This joint ties a landing leg to a drone's skid. Datum: the skid's axis below the leg; y along the skid, z up, -x toward the aircraft's middle.

- Skid: carbon tube, 20 mm outside, running right through. It must be held against sliding, yet a hand tool must free the joint to slide along it for repair.
- Leg: aluminium tube, 20 mm outside, leaning 16° toward -x and then 13° toward +y. It ends 14 mm from the skid's axis, measured along the leg. A 3.4 mm hole in its -x side lies 34 mm along. The leg must release by hand. The skid's other leg leans 13° toward -y, so the leg draws out only while the joint is free to slide.
- The ground is 16 mm below the skid's axis. The skid stands on it by foam sleeves 32 mm across and 174 mm long, the nearest of which begins 135 mm from the datum toward -y.
- Load: a 25 kg aircraft landing at 10 g on four legs, 610 N upward on each.
- Mud, grit and rain.
- 200 a year of this hand.

Two bores at a compound angle, with a clamp on one of them, would take several set-ups to machine. Sintered PA12 makes them in one piece without tooling. It is printed with the skid's bore upright.

The body is 64 mm long round a 20.2 mm bore, 26 mm across with 28 mm bands at its ends, so it stands 2 mm off the ground. The neck takes 32 mm of the leg in a 20.3 mm seat, and the tube's end rests on solid material: 610 N on 113 mm² is at most 5.4 MPa. Of the two gussets along the skid, 4 mm thick, the neck swallows all but 3 mm at its foot toward -y, so they add next to nothing.

The neck is 36 mm across, to withstand bending. The landing load reaches the skid along its sleeve, whose middle is 222 mm away. On flat ground the tee touches down once the skid has bent by 2 mm, but over a hollow the joint sees 610 N x 222 mm = 135 N m. If the leg takes all of it, the root of a 25 mm neck, with a section modulus of about 1200 mm³ including the gussets, would be stressed to 113 MPa, and sintered PA12 breaks at about 48. 36 mm gives 4100 mm³ and 33 MPa even without the gussets.

At one end, 13 mm of the body is a collar, slit by 1.4 mm and drawn together by a screw through two ears. A cross-cut frees its lower half, which could not close otherwise. A boss on the neck holds a threaded insert, for an M3 x 16 thumb screw that enters the leg's hole. To take the leg out, the collar is slackened too. A cap screw there would take a key, and the leg would not release by hand. So the collar has a thumb screw too, M3 x 10, whose head, 9 mm across and 8 mm high, passes the leaning neck by 1 mm on its way in and stands 4 mm clear of it when tight. Tightened by the fingers to 0.2 N m, it pulls about 330 N and presses the skid from above and below with twice that, which holds 260 N at a friction of 0.2; a landing pushes the joint along the skid with 610 N x tan 13° = 140 N.

The model, in OpenSCAD:

```openscad
// Right tee. Skid along y; the leg leans toward +y and -x.

$fn = 96;
eps = 0.01;

CLEAR = 3.4;  // M3 clearance hole
LEAD = 0.5;  // lead-in chamfer
GLUE = 0.1;
INSERT_D = 4;
ARCH_D = 20;
ARCH_LEAN = 13;  // fore and aft
ARCH_SPLAY = 16;  // outward
SKID_D = 20;

// LEG_END, TEE_TOP and TEE_SCREW are measured along the leg, from the skid's axis
LEG_END = 14;
TEE_TOP = 46;
TEE_L = 64;
TEE_D = 28;
TEE_NECK_D = 36;
TEE_SCREW = 34;
TEE_BAND = 4;

// a slit collar grips the skid; slackened, it lets the tee slide and come off its leg
TEE_CLAMP_L = 13;
TEE_SLIT = 1.4;
TEE_EAR = [3.5, 5];  // above and below the slit
TEE_EAR_X = 18;
TEE_EAR_AT = [-TEE_EAR_X, (TEE_L - TEE_CLAMP_L) / 2 + 1.5];  // the thumb screw's head passes the neck here

above = TEE_EAR[0];
below = TEE_EAR[1];
collar = TEE_L / 2 - TEE_CLAMP_L;

// The front right leg, from its tee.
module on_leg() {
    rotate([-ARCH_LEAN, 0, 0]) rotate([0, -ARCH_SPLAY, 0]) children();
}

// The leg's screw: z looks outward from the face of its boss.
module at_screw() {
    on_leg() translate([-TEE_NECK_D / 2 - 3, 0, TEE_SCREW]) rotate([0, -90, 0]) children();
}

// A plain hole of a given depth, down from the origin.
module drilled(diameter, depth) {
    translate([0, 0, -depth]) cylinder(d = diameter, h = depth + eps);
}

// A bored seat with a lead-in, down from the origin.
module seat(diameter, depth, lead) {
    drilled(diameter, depth);
    translate([0, 0, -lead])
        cylinder(r1 = diameter / 2, r2 = diameter / 2 + lead + eps, h = lead + eps);
}

module body() {
    rotate([90, 0, 0]) {
        cylinder(r = TEE_D / 2 - 1, h = TEE_L, center = true);
        for (z = [(TEE_BAND - TEE_L) / 2, (TEE_L - TEE_BAND) / 2])
            translate([0, 0, z]) cylinder(d = TEE_D, h = TEE_BAND, center = true);
    }
    on_leg() {
        cylinder(d = TEE_NECK_D, h = TEE_TOP);
        translate([0, 0, TEE_TOP - TEE_BAND])
            cylinder(r = TEE_NECK_D / 2 + 1, h = TEE_BAND);
    }

    // gussets
    rotate([0, -ARCH_SPLAY, 0]) rotate([90, 0, 90])
        linear_extrude(4, center = true)
            polygon([[-24, 8], [24, 8], [12, 32], [2, 32]]);

    at_screw() translate([0, 0, -8]) cylinder(r = 4.5, h = 8);

    // the collar's ears
    translate([TEE_EAR_AT[0], TEE_EAR_AT[1], -TEE_SLIT / 2 - below])
        linear_extrude(below + TEE_SLIT + above)
            hull()
                for (x = [0, 6]) translate([x, 0]) circle(d = 2 * INSERT_D + 1);
}

difference() {
    body();

    at_screw() {
        drilled(INSERT_D, 4.5);
        drilled(CLEAR, TEE_NECK_D / 2);  // through to the leg's seat
    }

    // the thumb screw's holes, above and below the slit
    translate(TEE_EAR_AT) {
        translate([0, 0, TEE_SLIT / 2 + above]) drilled(CLEAR, above + eps);
        drilled(INSERT_D, TEE_SLIT / 2 + below + eps);
    }

    // its slit, and the cut that frees its lower half
    translate([-TEE_D, collar, -TEE_SLIT / 2])
        cube([TEE_D, TEE_CLAMP_L + 1, TEE_SLIT]);
    translate([-TEE_D, collar - TEE_SLIT / 2, TEE_SLIT / 2 - TEE_D])
        cube([2 * TEE_D, TEE_SLIT, TEE_D]);

    on_leg() translate([0, 0, TEE_TOP])
        seat(ARCH_D + 0.3, TEE_TOP - LEG_END, LEAD);
    translate([0, TEE_L / 2, 0]) rotate([-90, 0, 0])
        seat(SKID_D + 2 * GLUE, TEE_L + eps, LEAD);
}
```
